While a sewing head travels along the mouth of a filled sack, a steel beam presses the mouth flat on a smooth, PTFE-coated table, and this part is the beam's gripping face. The beam is a tube 80 mm wide with 8 mm corner radii, so its underside is flat for 64 mm, and it presses with 960 N; the woven polypropylene sack is 820 mm wide, may lie up to 65 mm off centre, and must not shift under a 150 N pull from the head. The table is 1,040 mm long and flat for 125 mm across; 30 a year are needed.

The table is slippery, so the grip has to come from above. Rubber on woven polypropylene should give a friction of about 0.4: 960 × 0.4 = 380 N against the 150 N pull. NBR is a common sheet rubber that stands up to the oil of a sewing head.

The pad is 960 mm long. That covers the 820 mm sack with 70 mm to spare at each end, more than the 65 mm it may be off centre, and stays on the table. At 56 mm wide it lies wholly on the flat of the beam's underside, so the glue holds right to its edges.

It is a plain strip 12 mm thick with 5 mm corners, which leave no sharp tip to peel. Thirty a year don't pay for a mould, so it is cut by water jet from sheet and glued on.

The part in CadQuery (millimetres):

```python
"""Clamp pad."""

import cadquery as cq

WIDE = 860
BAG_X = 85
CLAMP_PAD_T = 12

# A rectangle with rounded corners, extruded along an axis.
result = (
    cq.Workplane("XY", origin=(BAG_X, 0, -CLAMP_PAD_T))
    .rect(WIDE + 100, 56)
    .extrude(CLAMP_PAD_T)
    .edges("|Z")
    .fillet(5)
)
```
